- Job: shut a carburettor's main throttle when the cable goes slack.
- It sits round the throttle shaft, over sleeves of 15 mm outside, in a space 31 mm long.
- Fixed end: a 4 mm pin parallel to the shaft, 12 mm right of the axis and 7 mm below it, seen from the cable end. It reaches 8.5 mm into the space from the far end.
- Moving end: a bar parallel to the shaft, reaching 12 mm in from the cable end. At shut its inner corner is 19.1 mm from the axis at 209°, anticlockwise from the right.
- The throttle opens 80° anticlockwise.
- Friction at the shut end is about 170 N mm. The spring must beat it by a third, yet give no more than 400 N mm when open.
- Splash and salt, up to 100 °C.
- 30,000 a year.

The torque must start above 227 N mm and rise little over 80°, which calls for many coils and a large preload. A torsion spring round the shaft has room for both.

I take 1.6 mm spring steel wire on a mean diameter of 18 mm, with 13.4 coils. That gives 1.5 N mm per degree. Wound up by 160° at shut, it pushes with 240 N mm; at full throttle, with 360. The bending stress there is about 960 MPa, which hard-drawn spring wire of this size stands.

Opening winds the coil tighter, but its inside stays about 16.1 mm, clear of the 15 mm sleeves. A 2 mm pitch keeps the coils from rubbing, and the body takes 28.4 of the 31 mm.

Both legs are straight, 11 mm to the pin and 19 mm to the bar, so the spring slides on endwise with no hooks to form. It is plated with 8 µm of zinc, baked against hydrogen embrittlement, and only then given a thick-film trivalent passivate, which stands 100 °C but not the baking. Copper plating would fail the need for salt: copper is nobler than steel, so at each pore, and where the legs rub on the pin and the bar, the wire would rust the faster and might break. Zinc is less noble, and corrodes in place of the steel beside it.

CAD program (CadQuery, mm):

```python
"""Return spring, drawn as fitted at shut, already wound up by 160°; free, it has 13.0 coils on a mean diameter of 18.6 mm.

Z is the shaft's axis, toward the cable end; seen from there, x is to the right and y up. z = 0 is 1.5 mm into the space from its far end.

Finish: 8 µm of zinc, baked, then passivated; the wire is drawn without it.
"""

from math import acos, atan2, cos, degrees, hypot, radians, sin
import cadquery as cq

Z = cq.Vector(0, 0, 1)


def polar(r, angle, about=(0, 0)):
    return about[0] + r * cos(radians(angle)), about[1] + r * sin(radians(angle))


def turned(point, angle):
    return polar(hypot(*point), degrees(atan2(point[1], point[0])) + angle)


ANCHOR = (12, -7)
BAR_R, BAR_ANGLE, BAR_W = 18, 203, 4
COIL_R, COIL_WIRE, COIL_PITCH = 9, 1.6, 2


def leg_angle(point, gap, way, radius=COIL_R):
    """Where a leg leaves the coil so as to pass that far inside the point."""
    return degrees(atan2(point[1], point[0]) - way * acos((radius + gap) / hypot(*point)))


BAR_CORNER = turned((BAR_R + 1, BAR_W / 2), BAR_ANGLE)
ANCHOR_LEG = leg_angle(ANCHOR, 2 + COIL_WIRE / 2, -1)
BAR_LEG = leg_angle(BAR_CORNER, COIL_WIRE / 2, 1) + 14 * 360


def torsion(wire, pitch, start, end, legs, radius=COIL_R):
    """A right-hand coil about z with a straight leg at each end; start and end are the angles at which the legs leave it."""
    height = pitch * (end - start) / 360
    n = round(2 * height / pitch)
    piece = cq.Wire.makeHelix(pitch, height / n, radius).Edges()[0]
    coil = [
        piece.moved(cq.Location((0, 0, k * height / n), (0, 0, 1), start + k * (end - start) / n))
        for k in range(n)
    ]
    a, b = coil[0].startPoint(), coil[-1].endPoint()
    tip = a - Z.cross(a) * (legs[0] / radius)
    first = cq.Edge.makeLine(tip, a)
    last = cq.Edge.makeLine(b, b + Z.cross(b) * (legs[1] / radius))
    path = cq.Wire.assembleEdges([first, *coil, last])
    return (
        cq.Workplane(cq.Plane(origin=tip, xDir=Z, normal=a - tip))
        .circle(wire / 2)
        .sweep(cq.Workplane(obj=path), transition="transformed")
    )


result = torsion(COIL_WIRE, COIL_PITCH, ANCHOR_LEG, BAR_LEG, (11, 19))
```
